This cap closes the near bearing of a robot's wrist pivot and must also stop the levelling rod before its linkage folds flat. From the housing's face, which is 74 mm across with three M4 threads on a 58 mm circle, the 47 mm outer ring lies 6 mm deep behind a 0.5 mm shim; a 29 mm washer turns inside, 2 mm below the face. The 20 mm rod runs parallel to the forearm, its centre 29 mm out from the face, and is pinned to the housing 205 mm from the pivot at 54° above level. The forearm works up to 40° above level, and contact should follow soon after. The elbow drive lifts the forearm with 240 N m rated and 720 N m at its peak, and the rod meets the cap 200 mm from its pin, so it then presses with about 1.2 kN, and with up to 3.6 kN at the peak. Indoor use; 300 a year.

Making the cap's own rim the stop saves a separate bracket. The rod touches when its centre line is 35 + 10 = 45 mm from the pivot, so a 70 mm diameter gives 54° - asin(45 / 205) = 41.3°. That is 1.3° past the working limit and 12.7° before the linkage is flat.

The cap stands 37 mm out, 8 mm beyond the rod's centre. A 46.9 mm spigot, 5.5 mm long, holds the bearing through the shim and centres the cap.

It is turned from 6061-T6 bar and bored out to 41 mm, which clears the washer and leaves a 14.5 mm wall, though one screw hole passes about 6 mm beside the contact. The screw heads are sunk below the end face, in 5 mm deep counterbores. At the drive's peak the push tries to tilt the cap with 3.6 kN x 29 mm = 104 N m, about 1.3 kN on the most loaded M4, which is well within the 4 kN or so that a class 8.8 screw clamps with. The rod will mark the rim in a hard contact, and the cap is then replaced.

The rod has to stand the drive's peak as well. It is 650 mm between its pins, and 3.6 kN at 200 mm from one of them bends it with 500 N m: about 630 MPa, where C45 yields at about 400 MPa. Limiting the drive's torque near the stop would spare a C45 rod, but the stop is there for when the control fails, and the limit could fail with it. So the rod's designer is asked to make it from 42CrMo4, quenched and tempered, which yields at 750 MPa or more in this size; it stays 20 mm thick, and the cap as it is. Until that rod is fitted, the elbow drive must be limited to 240 N m while the forearm is more than 35° above level, which keeps the present C45 rod at 210 MPa. At the drive's peak the new rod springs by 9 mm, which lets the forearm rise 2.6° further, still 10° before the linkage is flat. A fast hit can still bend it, so after every hard contact the rod is checked for straightness, and replaced if it is bent.

The part in build123d (millimetres):

```python
"""Stop cap. Holds the near bearing of the wrist pivot, and is the hard stop that keeps the upper rod from its dead centre."""

import math
from collections import namedtuple
from build123d import *

LEAD_IN = 0.5
CLEAR = {3: 3.4, 4: 4.5, 5: 5.5, 6: 6.6, 8: 9, 10: 11, 14: 15.5}


def polar(radius, angle, about=(0, 0)):
    return about[0] + radius * math.cos(math.radians(angle)), about[1] + radius * math.sin(math.radians(angle))


def circle_of(count, diameter, first=0, about=(0, 0)):
    return [polar(diameter / 2, first + 360 * k / count, about) for k in range(count)]


Bearing = namedtuple("Bearing", "bore outside width")
PIVOT_BEARING = Bearing(25, 47, 12)
CAP_D = 70
CAP_THICK = 4
CAP_SPIGOT = 5.5
CAP_SCREWS = circle_of(3, 58)
STOP_CAP_DEPTH, STOP_CAP_SCREW_SEAT = 37, 32


def outline(*steps):
    """A closed sketch. A step is a corner (x, y), a rounded corner (x, y, radius), or [x, y], a point on an arc between its neighbours."""
    if sum(a[0] * b[1] - a[1] * b[0] for a, b in zip(steps, steps[1:] + steps[:1])) < 0:
        steps = steps[:1] + steps[:0:-1]
    with BuildSketch() as sketch:
        with BuildLine():
            for k, step in enumerate(steps):
                after, beyond = steps[(k + 1) % len(steps)], steps[(k + 2) % len(steps)]
                if isinstance(after, list):
                    ThreePointArc(step[:2], tuple(after), beyond[:2])
                elif isinstance(step, tuple):
                    Line(step[:2], after[:2])
        make_face()
        for x, y, radius in (step for step in steps if len(step) == 3):
            fillet(sketch.vertices().sort_by_distance((x, y, 0))[0], radius)
    return sketch.sketch


def discs(diameter, *spots):
    with BuildSketch() as sketch:
        with Locations(*(spots or [(0, 0)])):
            Circle(diameter / 2)
    return sketch.sketch


def prism(sketch, start, end, plane=Plane.XY, mode=Mode.ADD):
    """Extrudes the sketch between two heights over the plane."""
    return extrude(plane.offset(start) * sketch, amount=end - start, dir=plane.z_dir, mode=mode)


def cut(sketch, start, end, plane=Plane.XY):
    prism(sketch, start, end, plane, Mode.SUBTRACT)


def broken(profile):
    """The points of a turned profile; a third number in a point is the chamfer of that corner."""
    points = []
    for k, (r, z, *size) in enumerate(profile):
        for other in (profile[k - 1], profile[(k + 1) % len(profile)]) if size else ():
            share = size[0] / math.dist((r, z), other[:2])
            points.append((r + (other[0] - r) * share, z + (other[1] - z) * share))
        points += [] if size else [(r, z)]
    return points


def turned(profile, at=(0, 0), plane=Plane.XY, mode=Mode.ADD):
    """Revolves a profile of (radius, height) about the plane's normal through a spot."""
    origin = plane.from_local_coords(at)
    revolve(Plane(origin, x_dir=plane.x_dir, z_dir=-plane.y_dir) * outline(*broken(profile)), Axis(origin, plane.z_dir), mode=mode)


PIVOT_CAP = [(0, 0), (20.5, 0), (20.5, -CAP_SPIGOT), ((PIVOT_BEARING.outside - 0.1) / 2, -CAP_SPIGOT, LEAD_IN), ((PIVOT_BEARING.outside - 0.1) / 2, 0), (CAP_D / 2, 0), (CAP_D / 2, CAP_THICK, LEAD_IN), (0, CAP_THICK)]
STOP_CAP = [(0, STOP_CAP_DEPTH - CAP_THICK), (PIVOT_CAP[1][0], STOP_CAP_DEPTH - CAP_THICK), *PIVOT_CAP[2:6], (CAP_D / 2, STOP_CAP_DEPTH, LEAD_IN), (0, STOP_CAP_DEPTH)]

with BuildPart() as cap:
    turned(STOP_CAP)
    cut(discs(CLEAR[4], *CAP_SCREWS), 0, STOP_CAP_DEPTH)
    cut(discs(8, *CAP_SCREWS), STOP_CAP_SCREW_SEAT, STOP_CAP_DEPTH)

result = cap.part
```
